At the end of each drone arm, a motor and a signal lamp need protection from knocks while the folded machine is loaded into a van. Measured from the crossing of arm and rotor axes, with x outward and z up, the guard mounts under two ears whose lower faces lie at z = −9 mm, with M3 screws at x = 31, y = ±30; it must clear a pod whose round drum, under the ears, has a radius of 37 mm, and whose ears and lamp reach up to 48.6 mm from the rotor axis, a 72 mm motor and a propeller hub turning above z = 46.5, and let out most of the light of a 26 × 12 mm lamp at x = 47, z = −0.6 to −12.6. Allow for a 50 N push on any bar, outdoor use and 18,000 pieces a year.

A solid shell would hide the lamp and block the air round the motor, so I make an open cage. PA6-GF30 can give under a knock, and moulding along the arm's axis forms all the windows without slides.

The cage follows an arc of 50 mm inner and 55 mm outer radius, which leaves 1.4 mm to the lamp's corners. It spans z = −22 to 38, 8.5 mm below the hub. The upright bars between the windows are 3 mm wide and 5 mm deep. The top rim is no stouter than the bars and lets their ends turn, so I count on no hold there. On the longest free length, 50 N from outside then gives 50 × 43.8 / 4 = 548 N mm, or 44 MPa, under half of the 100 MPa or so that moist PA6-GF30 bears. A push at the top rim bends the whole cage and is to be tested.

A rail level with the two 5 mm lugs ties them into the cage. It shades the lowest 3.8 mm of the lamp, which I accept for a direct load path. The lugs' upright screw holes cross the draw, so they are drilled in a jig.

The model, in build123d:

```python
"""Motor guard."""

import math
from build123d import *

DRAFT, RIB_DRAFT = 1, 0.55  # mouldings
CLEAR = {3: 3.4, 4: 4.5}  # clearance holes
TIP_SCREWS = [(31, -30), (31, 30)]
BOSS_FOOT = -9
GUARD_R, GUARD_WALL, GUARD_BACK, GUARD_Z, GUARD_BAR, GUARD_LUG = 55, 5, 33, (-22, 38), 3, 5


def lean(depth, angle=DRAFT):
    """How far a drafted face runs in over its depth."""
    return abs(depth) * math.tan(math.radians(angle))


def inset(corners, by):
    """An anticlockwise outline, set in all round."""
    moved = []
    for a, b, c in zip(corners[-1:] + corners[:-1], corners, corners[1:] + corners[:1]):
        u, v = (Vector(b) - Vector(a)).normalized(), (Vector(c) - Vector(b)).normalized()
        reach = by / (1 + u.dot(v))
        moved.append((b[0] - (u.Y + v.Y) * reach, b[1] + (u.X + v.X) * reach))
    return moved


def oblong(x0, x1, y0, y1):
    return [(x0, y0), (x1, y0), (x1, y1), (x0, y1)]


def stack(corners, levels, plane=Plane.XY, radius=0):
    """A solid through an outline at each level (height, inset), its corners rounded to radius."""
    with BuildPart() as solid:
        for height, by in levels:
            with BuildSketch(plane.offset(height)) as section:
                Polygon(*inset(corners, by), align=None)
                if radius:
                    fillet(section.vertices(), max(radius - by, 0.2))
        loft(ruled=True)
    return solid.part


def drafted(corners, start, end, angle=DRAFT, plane=Plane.XY, radius=0):
    """An outline that narrows from start to end; if they lie on both sides of the plane, from the plane both ways."""
    levels = [(start, lean(start, angle)), (0, 0), (end, lean(end, angle))] if start * end < 0 else [(start, 0), (end, lean(end - start, angle))]
    return stack(corners, levels, plane, radius)


def lathed(profile, plane=Plane.XY, at=(0, 0)):
    """A profile of (radius, height), revolved about the plane's normal through a point of the plane."""
    upright = Plane(plane.from_local_coords(at), x_dir=plane.x_dir, z_dir=-plane.y_dir)
    with BuildPart() as solid:
        with BuildSketch(upright):
            Polygon(*profile, align=None)
        revolve(axis=Axis(upright.origin, plane.z_dir))
    return solid.part


def hole(d, start, end, at=(0, 0), plane=Plane.XY):
    return lathed([(0, start), (d / 2, start), (d / 2, end), (0, end)], plane, at)


def motor_guard_moulding():
    """A cage of bars round the tip of the pod, with a lug under each of the pod's ears."""
    (low, high), rail = GUARD_Z, (BOSS_FOOT - GUARD_LUG, BOSS_FOOT)
    with BuildPart() as guard:
        add(hole(2 * GUARD_R, low - 1, high + 1))
        add(hole(2 * (GUARD_R - GUARD_WALL), low - 1, high + 1), mode=Mode.SUBTRACT)
        add(drafted(oblong(-60, 60, low, high), GUARD_BACK, GUARD_R + 1, plane=Plane.YZ), mode=Mode.INTERSECT)
        spans = [sorted((side * y0, side * y1)) for side in (1, -1) for y0, y1 in ((1.5, 19.5), (22.5, 35.5))]
        windows = [oblong(*span, *row) for span in spans for row in ((low + GUARD_BAR, rail[0] - 0.2), (rail[1] + 0.2, high - GUARD_BAR))]
        add([drafted(window, GUARD_R + 1, GUARD_BACK, plane=Plane.YZ, radius=1.8) for window in windows], mode=Mode.SUBTRACT)
        for x, y in TIP_SCREWS:
            side = math.copysign(1, y)
            with BuildPart() as lug:
                add(drafted(oblong(*sorted((y - side * 3.8, y + side * 7)), rail[0] - 0.15, rail[1] + 0.05), GUARD_R - 7, x - 4, RIB_DRAFT, Plane.YZ))
                add(hole(2 * GUARD_R - GUARD_WALL, low, high), mode=Mode.INTERSECT)
            add(lug.part)
    return guard.part


with BuildPart() as guard:
    add(motor_guard_moulding())
    add([hole(CLEAR[3], BOSS_FOOT - GUARD_LUG - 1, BOSS_FOOT + 1, at) for at in TIP_SCREWS], mode=Mode.SUBTRACT)

result = guard.part
```
